- An electrical cabinet of 12 kg hangs on a steel plate under a welding cart's frame. Its lower end must be tied to the cart's tray so that it can't swing.
- Datum: the tray's top, the hanging plate's rear face, and the cabinet's middle.
- Cabinet: two M8 bolts come through the hanging plate from behind, 240 apart and 224.5 above the tray.
- Tray: two 9 mm holes, 80 apart, 30 behind the plate's rear face.
- Frame and tray are welded; the height between them may be off by 1.5 mm either way.
- Load: someone pushes the cart by the cabinet's foot, 200 N forward or back.
- Indoor workshop. 300 a year.

Two bolts up on the plate and two down on the tray call for an angle: an upright sheet with a folded toe. I laser-cut it from 4 mm S235, fold it once and powder-coat it.

The upright widens from 130 mm at the tray to 272 at the top, to reach the cabinet's bolts. The fold is where it works hardest. If the stay took the whole push alone, 200 N x 224.5 mm on a section of 130 x 4 mm gives about 130 MPa, under the steel's 235.

The upper holes are upright slots, 9 mm wide with 3 mm of travel. They take up the 1.5 mm either way, so the bolts don't strain the frame when they're tightened.

The toe is 45 mm long, with its holes 15 mm from the edge. That keeps the screw heads clear of the fold's 4 mm inside radius.

The model, in FreeCAD:

```python
"""Cabinet stay. It ties the cabinet's foot to the tray"""

import FreeCAD as App
import Part
from FreeCAD import Vector

CASTOR_H = 128
TRAY_T = 5
TRAY_Z = CASTOR_H + TRAY_T
CABINET_AT, CABINET, CABINET_HOLES, HANGER_T = (-281, -20, 320), (298, 250, 475), (240, 400), 4
STAY_W, STAY_TOE, STAY_H = 130, 45, CABINET_AT[2] + (CABINET[2] - CABINET_HOLES[1]) / 2 - TRAY_Z
CLEAR = {2.5: 2.9, 3: 3.4, 4: 4.5, 5: 5.5, 6: 6.6, 8: 9, 10: 11}


def bent_strip(points, t, r):
    """The section of a sheet whose middle line runs through points, bent square to the inside radius r."""
    start, corner, end = points
    u = (start - corner).normalize()
    v = (end - corner).normalize()
    centre = corner + (u + v) * (r + t / 2)
    middle = (u + v).normalize()
    outer = [centre - d * (r + t) for d in (v, middle, u)]
    inner = [centre - d * r for d in (u, middle, v)]
    a, b = start - v * (t / 2), end - u * (t / 2)
    c, d = end + u * (t / 2), start + v * (t / 2)
    return Part.Face(Part.Wire([
        Part.LineSegment(a, outer[0]).toShape(),
        Part.Arc(*outer).toShape(),
        Part.LineSegment(outer[2], b).toShape(),
        Part.LineSegment(b, c).toShape(),
        Part.LineSegment(c, inner[0]).toShape(),
        Part.Arc(*inner).toShape(),
        Part.LineSegment(inner[2], d).toShape(),
        Part.LineSegment(d, a).toShape(),
    ]))


def upright_slot(x, z, separation, width):
    """The section of an upright slot, centred on x, z."""
    r, h = width / 2, separation / 2
    a, b = Vector(x + r, 0, z - h), Vector(x + r, 0, z + h)
    c, d = Vector(x - r, 0, z + h), Vector(x - r, 0, z - h)
    return Part.Face(Part.Wire([
        Part.LineSegment(a, b).toShape(),
        Part.Arc(b, Vector(x, 0, z + h + r), c).toShape(),
        Part.LineSegment(c, d).toShape(),
        Part.Arc(d, Vector(x, 0, z - h - r), a).toShape(),
    ]))


STAY_BOLTS = [Vector(x, STAY_TOE - 15, 0) for x in (-40, 40)]


def stay_upright(t):
    """The upright part; its slots take up the welded frame's tolerance."""
    half = ((STAY_W / 2, 15), (STAY_W / 2, 40), (CABINET_HOLES[0] / 2 + 16, STAY_H - 16), (CABINET_HOLES[0] / 2 + 16, STAY_H + 16))
    points = [Vector(x, 0, z) for x, z in half] + [Vector(-x, 0, z) for x, z in reversed(half)]
    upright = Part.Face(Part.makePolygon(points + points[:1])).extrude(Vector(0, t, 0))
    corners = [e for e in upright.Edges if abs(e.CenterOfMass.y - t / 2) < 1e-4 and e.CenterOfMass.z > 20]
    upright = upright.makeFillet(5, corners)
    for x in (-1, 1):
        slot = upright_slot(x * CABINET_HOLES[0] / 2, STAY_H, 3, CLEAR[8])
        upright = upright.cut(slot.extrude(Vector(0, t, 0)))
    return upright


t = HANGER_T
x = -STAY_W / 2
strip = bent_strip([Vector(x, t / 2, 20), Vector(x, t / 2, t / 2), Vector(x, STAY_TOE, t / 2)], t, t)
stay = stay_upright(t).fuse(strip.extrude(Vector(STAY_W, 0, 0))).removeSplitter()
for bolt in STAY_BOLTS:
    stay = stay.cut(Part.makeCylinder(CLEAR[8] / 2, t + 2, bolt - Vector(0, 0, 1)))

result = stay
Part.show(result)
```
